Behind a UAV's firewall the engine is covered by an upper and a lower cowl half, which meet on a sloping line along each side. Each half needs a support to screw to on each side: four an aircraft, 96 a year, ideally all alike.

Measured aft from the firewall, the cowl's outside half width is 286 mm at 0, 278 at 310, 264 at 510 and 236 at 660; the skin is 2.5 mm. M4 screws enter from outside at 110, 370 and 630, 9.5 mm above or below the parting line, which climbs 9.9°. Air load is about 110 N a screw. The only firm anchor is the fuselage side panel ahead of the firewall, whose outer face is at 254 mm, flat to 14 mm short of it. The engine bay is hot and shakes.

The rail must reach back 680 mm from an anchor that lies on the far side of the firewall. So it is a curved bar with a tab: the tab passes through a slot in the firewall and is bonded to the side panel over about 36 mm.

It is laser-cut from 19 mm 6061 plate, 12 mm wide, which gives bar, tab and the step between them in one flat piece. The M4 threads are tapped through the 12 mm from the outer edge, at the middle of the thickness.

All four are the same. The outer edge follows the narrower of the two cowl halves, and turning the piece over makes a left one. Upper and lower rails are bonded face to face, so each side becomes one bar 38 mm high, eight times as stiff up and down as either alone, for twice the mass. Sideways it gains nothing against shaking: the bar is still only 12 mm thick, and twice the stiffness carries twice the mass. Its free rear end is still a cantilever, to be watched on the first engine runs.

CAD program (CadQuery, mm):

```python
"""Cowl rail. One for each half of the cowl, on each side. Its tab passes the firewall and lies on the last side panel.
The tables' x runs aft from the aircraft's nose, with the firewall at 2590. The finished piece's x runs from the firewall along the sloping parting line,
its y out from the aircraft's middle, and z = 0 is the middle of its thickness."""

import math
import cadquery as cq

HULL = [  # x, half width, top, bottom
    (0, 16, 600, 576), (12, 34, 609, 567), (40, 62, 630, 553), (100, 104, 694, 534), (200, 154, 800, 517), (400, 214, 920, 504),
    (650, 254, 994, 503), (900, 279, 1033, 507), (1150, 290, 1049, 509), (1345, 294, 1050, 509), (1750, 294, 1043, 506),
    (2200, 292, 1048, 503), (2400, 288, 1058, 503), (2590, 286, 1064, 503), (2900, 278, 1068, 512), (3100, 264, 1062, 558),
    (3250, 236, 1044, 628), (3360, 186, 1012, 716), (3430, 108, 976, 784)]
CHIN = [(2590, 388), (2680, 392), (2800, 440), (2950, 525), (3100, 620), (3430, 830)]  # x, bottom of the cooling duct
CHIN_HALF = 226
FULL_ABOVE, FULL_BELOW = 2.3, 2.7  # 2 would be an ellipse
FIREWALL_X = 2590
COWL_END = 3420
CHINE_Z, PROP_Z = 735, 880
HULL_WALL = 2.5
LEAN = 0.05  # draft at every rim
BOND = 0.14
T19 = 1.9
T190 = 19.05
BOX_Y = 252
RAIL_W = 12
COWL_RAIL_TO = 3270
RIM_SCREW = T190 / 2
COWL_SCREW_X = (2700, 2960, 3220)


def steps(first, last, count):
    return [first + (last - first) * k / (count - 1) for k in range(count)]


def row(table, at):
    """The table's values at a station, on curves that pass through its rows and never overshoot them."""
    k = min(max(sum(r[0] <= at for r in table) - 1, 0), len(table) - 2)
    span = table[k + 1][0] - table[k][0]
    t, out = (at - table[k][0]) / span, []
    for i in range(1, len(table[0])):
        before, rate, after = ((table[j + 1][i] - table[j][i]) / (table[j + 1][0] - table[j][0]) for j in (max(k - 1, 0), k, min(k + 1, len(table) - 2)))
        p, q = (2 * r * rate / (r + rate) if r * rate > 0 else 0 for r in (before, after))
        out.append((1 + 2 * t) * (1 - t) ** 2 * table[k][i] + t * (1 - t) ** 2 * span * p + t * t * (3 - 2 * t) * table[k + 1][i] + t * t * (t - 1) * span * q)
    return out


def solve(f, low, high):
    """Where f changes its sign between low and high."""
    rising = f(high) > 0
    for _ in range(36):
        middle = (low + high) / 2
        low, high = (low, middle) if (f(middle) > 0) == rising else (middle, high)
    return low


UP, DOWN = 1, -1
SLOPE = (PROP_Z - CHINE_Z) / (COWL_END - FIREWALL_X)


def parting(x):
    """Height of the widest line, where the shells part."""
    return CHINE_Z + SLOPE * (x - FIREWALL_X)


def half_width(half, x, z):
    """Half width of the cowl at a distance z from the chine."""
    width, top, bottom = row(HULL, x)
    high, full = (top - parting(x), FULL_ABOVE) if half == UP else (parting(x) - bottom, FULL_BELOW)
    body = (width - LEAN * z) * max(1 - abs(z / high) ** full, 0) ** (1 / full)
    if half == UP:
        return body
    chin = parting(x) - row(CHIN, x)[0]
    duct = min(CHIN_HALF, 0.8 * width) * max(1 - abs(z / chin) ** 7, 0) ** (1 / 4) * (1 - LEAN * z / chin)
    return (body ** 20 + duct ** 20) ** (1 / 20)


def chine_plane(offset=0.0):
    normal = cq.Vector(-SLOPE, 0, 1).normalized()
    return cq.Plane(cq.Vector(FIREWALL_X, 0, CHINE_Z) + normal * offset, xDir=cq.Vector(1, 0, SLOPE), normal=normal)


def rim_screws():
    """Where each screw of a cover meets the skin, and the way out there."""
    normal, screws = chine_plane().zDir, []
    for x in COWL_SCREW_X:
        a, point, b = (cq.Vector(at, half_width(UP, at, 0), parting(at)) for at in (x - 1, x, x + 1))
        start, out = point + normal * RIM_SCREW, normal.cross(b - a).normalized()

        def outside(t):
            p = start + out * t
            return p.y - half_width(UP, p.x, abs(p.z - parting(p.x)))

        screws.append((start + out * solve(outside, -3, 1), out))
    return screws


PANEL_Y = BOX_Y + BOND + T19


def rail_line(x, levels):
    """A rail's outer edge at x, if it reaches to these levels over the chine: its distance along the chine, and its half width."""

    def wide(at):
        return min(half_width(UP if level > 0 else DOWN, at - level * SLOPE, abs(level) * math.hypot(1, SLOPE)) for level in levels)

    return (x - FIREWALL_X) * math.hypot(1, SLOPE), wide(x) - HULL_WALL * math.hypot(1, (wide(x + 1) - wide(x - 1)) / 2) - BOND


COWL_TAB = (PANEL_Y + BOND, PANEL_Y + BOND + RAIL_W)
thickness = T190

first = FIREWALL_X + 4
outer = [rail_line(first + (COWL_RAIL_TO - first) * t ** 1.3, (T190, -T190)) for t in steps(0, 1, 24)]
inner = [(x, y - RAIL_W) for x, y in outer]
parameters = list(range(len(outer)))

rail = (
    cq.Workplane("XY")
    .spline(outer, parameters=parameters)
    .lineTo(*inner[-1])
    .spline(inner[-2::-1], parameters=parameters, includeCurrent=True)
    .close()
    .extrude(thickness / 2)
)
tab = (
    cq.Workplane("XY")
    .polyline([
        (-50, COWL_TAB[0]), (34, COWL_TAB[0]), (34, COWL_TAB[1] + 8),
        (6, COWL_TAB[1] + 8), (6, COWL_TAB[1]), (-50, COWL_TAB[1])])
    .close()
    .extrude(thickness / 2)
)
piece = rail.union(tab).mirror("XY", union=True)

# tapped holes for the cover's screws
middle = chine_plane(RIM_SCREW)
for at, out in rim_screws():
    start = middle.toLocalCoords(at - out * HULL_WALL)
    along = middle.toLocalCoords(middle.origin - out)
    drill = cq.Workplane(cq.Plane(start - along, normal=along)).circle(4 / 2).extrude(RAIL_W + 4 + 1)
    piece = piece.cut(drill)

result = piece
```
